- An ultrasonic sensor looks out through the 3 mm plastic nose of a pavement robot. This part frames its head and seats it on the nose.
- Sensor: M18 × 1 barrel; head 25 mm across and 5 mm thick overall, with its sides upright for the first 3 mm. The face that sends and hears the sound is 16 mm across and sunk 1 mm into the head's front. It is pulled back against its seat by a nut inside the nose.
- The nose has an 18.5 mm hole for the barrel. It is gently domed there, and falls away by about 0.3 mm at 16 mm from the hole's middle. Toward the robot's side, though, the nose's edge is rounded off from 12 mm on, and lies nearly 2 mm back at 16 mm. Electronics lie behind it.
- The sensor's face must stand clear of anything round it, so that its sound isn't cut off.
- Seen from close by; exposed to rain, sun and passing hands.
- 120 a year.

The sensor's own nut can do the fastening, so this is a plain collar trapped between sensor head and nose. A floor 1.2 mm thick, with an 18.5 mm bore, lies under the head and carries the clamping force.

Round the head stands a rim with a 25.5 mm bore, which leaves 0.25 mm a side. It rises to 5 mm. The head, seated on the floor, reaches 6.2 mm and its sunk face 5.2 mm, so the sensor's face is 0.2 mm proud and the rim can't shade it. Outside, the collar tapers from 31.5 mm at the nose to 28 at the rim, so a hand slides off.

Fitted dry, the collar wouldn't keep rain out of the barrel's hole: its flat back stands about 0.3 mm off the domed nose at the edge, and over 1.5 mm where it overhangs the nose's rounded edge, and nothing would seal the head on the floor. So both joints are bedded in neutral silicone sealant, laid close round the hole before the nut is tightened. The bead on the nose is 2 mm thick. The one under the head is only 1 mm: it holds about 50 mm³, and the gap round the head's upright sides takes 60, where a 2 mm bead's 200 would well up toward the sensor's face. The nut is tightened until head, floor and nose touch, so the heights above stay. The gap at the nose's rounded edge is then filled with sealant and wiped flush.

It is printed in ASA on its back, solid, in layers that divide its 1.2 mm floor evenly. Then it is sanded and painted.

The part in OpenSCAD (millimetres):

```openscad
// Ranger bezel. The raised collar round a ranger, which clamps it to the nose.
//
// It is bedded in sealant on the nose and under the ranger's head, which isn't drawn.

$fn = 96;

RANGER_D = 25;
RANGER_LIFT = 1.2;

// Revolves corners (diameter, z) about z.
module revolved(profile) {
    rotate_extrude()
        polygon([for (p = profile) [p[0] / 2, p[1]]]);
}

BARREL_HOLE = 18.5;

revolved([
    [BARREL_HOLE, 0],
    [RANGER_D + 6.5, 0],
    [RANGER_D + 5.5, 2],
    [RANGER_D + 3, 5],
    [RANGER_D + 0.5, 5],
    [RANGER_D + 0.5, RANGER_LIFT],
    [BARREL_HOLE, RANGER_LIFT]
]);
```
